This is the lifting arm of a patient hoist. Datum is its pivot on the mast, with the arm at mid-lift.

- Pivot: a boss of 22 mm diameter goes across, fixed in the arm. The fork round it leaves 30 mm for the arm.
- Actuator: its upper eye is 212 ahead and 92 above. It pushes from almost straight below. Two plates, 28 mm over all, will join the eye to the arm.
- Hook: a 10 mm cross pin is 929 ahead and 222 above. A snap hook of 9 mm wire hangs on it and must stay plumb while the arm swings 62 degrees down and 37 up.

The hook carries 1.77 kN, and 2.65 kN at proof without lasting set. People stand beside it, so no sharp edges. 3,000 a year.

A straight tube from pivot to hook would run 40 mm below the actuator's eye and cut through the rod. So the arm climbs at 45 degrees, passes over the eye, flattens, and comes down to the hook. Two bends of 180 mm radius do this in one S355 box tube, 50 deep, 30 wide and 4 thick.

The worst section is just ahead of the actuator's plates, with 749 mm of lever: 1.32 kN·m on 6,590 mm³, or 200 MPa. At proof it is 301, under the yield of 355.

The tip is slotted through top and bottom, 10 wide and open at the end. The hook's wire swings in the slot, while both side walls stay whole and hold the pin, 15 mm from the end.

The boss's hole is countersunk on both sides. Weld fills the countersinks and is dressed flush, so the arm still fits its fork. All holes lie in the straights, clear of the bends.

Left square, both cut ends of the tube and the slot would be sharp edges beside people. So all of them have a 0.5 mm chamfer, inside and out, made ahead of painting.

The part in FreeCAD (millimetres):

```python
"""Boom."""

import math
import FreeCAD as App
import Part
from FreeCAD import Vector


def sin(angle):
    return math.sin(math.radians(angle))


def cos(angle):
    return math.cos(math.radians(angle))


def slant(length, angle):
    """A step in the hoist's middle plane, rising at that angle."""
    return Vector(length * cos(angle), 0, length * sin(angle))


BOOM_TUBE = dict(w=50, h=30, wall=4, r=5)
WELD_GAP = 0.3
BOSS_D = 22
BOSS_SEAT = BOSS_D + WELD_GAP
BOOM_R, BOOM_TAIL = 180, 16
BOOM_RUNS = [(325, 45), (438, 13.5), (310, -22)]  # length and slope, corner to corner
HOOK_PIN_D, HOOK_PIN_BACK = 10, 15
BOSS_BEVEL = BOSS_SEAT + 4  # the welds of the pivot's boss fill these countersinks, and are dressed flush
SLOT, SLOT_BACK = dict(w=52, h=10, r=4), 20
EDGE = 0.5  # chamfer on the tube's cut ends and the slot
BOOM_CORNERS = [
    sum((slant(*run) for run in BOOM_RUNS[:n]), Vector(0, 0, 0))
    for n in range(1, len(BOOM_RUNS) + 1)
]
ROOT_SLOPE, TIP_SLOPE = BOOM_RUNS[0][1], BOOM_RUNS[-1][1]
TAIL_END = slant(-BOOM_TAIL, ROOT_SLOPE)
Y = Vector(0, 1, 0)
ROOT = App.Placement(TAIL_END, App.Rotation(Y, 90 - ROOT_SLOPE))  # z along the boom
TIP = App.Placement(BOOM_CORNERS[-1], App.Rotation(Y, -TIP_SLOPE))  # x along the boom
TIP_UP = slant(1, TIP_SLOPE + 90)


def rounded_rect(w, h, r):
    arcs = [
        Part.makeCircle(
            r, Vector(i * (w / 2 - r), j * (h / 2 - r), 0), Vector(0, 0, 1), start, start + 90
        )
        for i, j, start in ((1, 1, 0), (-1, 1, 90), (-1, -1, 180), (1, -1, 270))
    ]
    lines = [
        Part.makeLine(a.Vertexes[-1].Point, b.Vertexes[0].Point)
        for a, b in zip(arcs, arcs[1:] + arcs[:1])
    ]
    return Part.Face(Part.Wire([edge for pair in zip(arcs, lines) for edge in pair]))


def along_boom(section):
    """The section carried from the tail to the tip, run by run and bend by bend."""
    parts = []
    start = TAIL_END
    for n, (corner, (_, slope)) in enumerate(zip(BOOM_CORNERS, BOOM_RUNS)):
        last = n == len(BOOM_RUNS) - 1
        next_slope = slope if last else BOOM_RUNS[n + 1][1]
        turn = slope - next_slope
        trim = BOOM_R * math.tan(math.radians(turn / 2))
        end = corner - slant(trim, slope)
        across = App.Rotation(Y, 90 - slope)
        section.Placement = App.Placement(start, across)
        parts.append(section.extrude(end - start))
        if not last:
            section.Placement = App.Placement(end, across)
            parts.append(section.revolve(end + slant(BOOM_R, slope - 90), Y, turn))
            start = corner + slant(trim, next_slope)
    return parts[0].multiFuse(parts[1:]).removeSplitter()


def box_tube(w, h, wall, r):
    outside = along_boom(rounded_rect(w, h, r))
    inside = along_boom(rounded_rect(w - 2 * wall, h - 2 * wall, r - wall))
    return outside.cut(inside)


# the snap hook swings in this slot
slot_face = rounded_rect(**SLOT)
slot_face.Placement = TIP * App.Placement(
    Vector(-SLOT_BACK, 0, -BOOM_TUBE["w"]), App.Rotation()
)
slot = slot_face.extrude(TIP_UP * (2 * BOOM_TUBE["w"]))
hook_pin_hole = Part.makeCylinder(
    (HOOK_PIN_D + WELD_GAP) / 2,
    200,
    BOOM_CORNERS[-1] + slant(-HOOK_PIN_BACK, TIP_SLOPE) - Y * 100,
    Y,
)


# the slot's edges, without the smooth seams in its corners, and the edges of both cut ends
def is_cut_edge(edge):
    middle = edge.CenterOfMass
    from_root = ROOT.inverse().multVec(middle)
    from_tip = TIP.inverse().multVec(middle)
    if abs(from_root.z) < 1e-3 or abs(from_tip.x) < 1e-3:
        return True
    around_slot = abs(from_tip.x) < 100 and abs(from_tip.y) < SLOT["h"] / 2 + EDGE
    return around_slot and abs(edge.tangentAt(edge.FirstParameter).dot(TIP_UP)) < 0.5


piece = box_tube(**BOOM_TUBE).cut(slot)
piece = piece.makeChamfer(EDGE, [edge for edge in piece.Edges if is_cut_edge(edge)])
piece = piece.cut(hook_pin_hole)
for side in (-1, 1):
    mouth = Vector(0, side * BOOM_TUBE["h"] / 2, 0)
    inward = Vector(0, -side, 0)
    piece = piece.cut(Part.makeCylinder(BOSS_SEAT / 2, BOOM_TUBE["h"] / 2, mouth, inward))
    piece = piece.cut(Part.makeCone(BOSS_BEVEL / 2, 0, BOSS_BEVEL / 2, mouth, inward))

result = piece
Part.show(result)
```
